It joins a drone's propeller and motor bell and runs in the motor's two bearings. Heights are in mm above the arm.

- Bearings with 5 bores at 2 to 7 and 16.5 to 21.5. The rotor must slide out for service.
- An M3 x 5 screw with a 0.5 washer holds the lower end, at height 2.
- A 5 x 1 O-ring lies on the upper bearing, and the shaft must squeeze it to 0.8.
- The bell's hub has a 5.5 bore and reaches from 24.6 to 28. It is fixed to the shaft for good.
- On the hub stand a propeller (bore 5.1, 7 high) and an M5 nut 8 high, which should end flush.
- 21 N of lift, 0.42 N·m, 17,000 rpm.
- Dry outdoor air.
- 16,000 a year.

At 16,000 a year, a 7 mm collar on a 5 mm shaft is a job for cold heading: the collar is gathered from the wire, where turning would cut the whole length down from 7 mm bar. The M5 thread is rolled. Stainless 420 heads soft, then hardens, which suits a journal that slides in and out of its bearings.

The journal is ground to 4.99 mm, 0.01 mm under the bearings' bores. The collar's underside at 22.3 mm squeezes the O-ring. Its top carries the bell's hub, so the nut clamps propeller and hub down onto it.

The hub's seat is 5.53 mm, a 0.03 mm press fit. It stops 0.2 mm below the hub's face; otherwise the propeller, with its smaller bore, could land on the step and not on the hub.

The lower end has M3 thread 6 mm deep for the screw's 4.5 mm. The top ends at 43 mm, flush with the nut, with a 2 mm centre hole.

The model, in build123d:

```python
"""Shaft."""

import math
from build123d import *

M3 = 3
M5 = 5
BEARING_ID = 5
BEARING_Z = 2
CAP_HUB_Z = 24.6
CAP_BORE = 5.5
SEAT_Z = 28
SHAFT_TOP = 43
COLLAR_D = 7
COLLAR_Z = 22.3
SHAFT_TAP, SHAFT_DRILL, SHAFT_EYE_D, SHAFT_EYE_L = 6, 8.5, 2, 4
PRESS = 0.03
JOURNAL_PLAY = 0.01  # the rotor slides out of its bearings once the end screw is out
LEAD_IN = 0.3


def blends(corners):
    """For each corner: where its radius begins, its middle and where it ends."""
    spots, out = [Vector(*c[:2]) for c in corners], []
    for k, (spot, corner) in enumerate(zip(spots, corners)):
        back, on = (spots[k - 1] - spot).normalized(), (spots[(k + 1) % len(spots)] - spot).normalized()
        half, radius = math.radians(back.get_angle(on)) / 2, corner[2]
        run = radius / math.tan(half)
        out.append((spot + back * run, spot + (back + on).normalized() * (radius / math.sin(half) - radius), spot + on * run))
    return out


def outline(corners, plane=Plane.XY):
    """A sketch of straights and radii through corners (x, y, radius)."""
    arcs = blends([(*c, 0)[:3] for c in corners])
    with BuildSketch(plane) as sketch:
        with BuildLine():
            for k, (start, middle, end) in enumerate(arcs):
                Line(arcs[k - 1][2], start)
                if (end - start).length > 1e-6:
                    ThreePointArc(start, middle, end)
        make_face()
    return plane.from_local_coords(Face(sketch.sketch_local.face().outer_wire()))


def tapped(depth, drilled):
    """The half section of a blind M3 hole from z = 0, from its drill's point out to its mouth."""
    core = (M3 - 0.5) / 2
    return [(0, drilled), (core, drilled - 0.6 * core), (core, depth), (M3 / 2, depth), (M3 / 2, 0)]


JOURNAL_D, SHAFT_SEAT_D, SHAFT_SEAT_TOP = BEARING_ID - JOURNAL_PLAY, CAP_BORE + PRESS, SEAT_Z - 0.2
SHAFT_LOWER = [(JOURNAL_D / 2 - LEAD_IN, BEARING_Z), (JOURNAL_D / 2, BEARING_Z + LEAD_IN), (JOURNAL_D / 2, COLLAR_Z), (COLLAR_D / 2, COLLAR_Z)]
SHAFT_UPPER = [(COLLAR_D / 2, CAP_HUB_Z), (SHAFT_SEAT_D / 2, CAP_HUB_Z), (SHAFT_SEAT_D / 2, SHAFT_SEAT_TOP - LEAD_IN), (M5 / 2, SHAFT_SEAT_TOP), (M5 / 2, SHAFT_TOP - 0.5), (M5 / 2 - 0.5, SHAFT_TOP)]
SHAFT_EYE = [(SHAFT_EYE_D / 2, SHAFT_TOP), (SHAFT_EYE_D / 2, SHAFT_TOP - SHAFT_EYE_L + 0.3 * SHAFT_EYE_D), (0, SHAFT_TOP - SHAFT_EYE_L)]

with BuildPart() as part:
    revolve(outline([*[(r, BEARING_Z + z) for r, z in tapped(SHAFT_TAP, SHAFT_DRILL)], *SHAFT_LOWER, *SHAFT_UPPER, *SHAFT_EYE], Plane.XZ), Axis.Z)

result = part.part
```
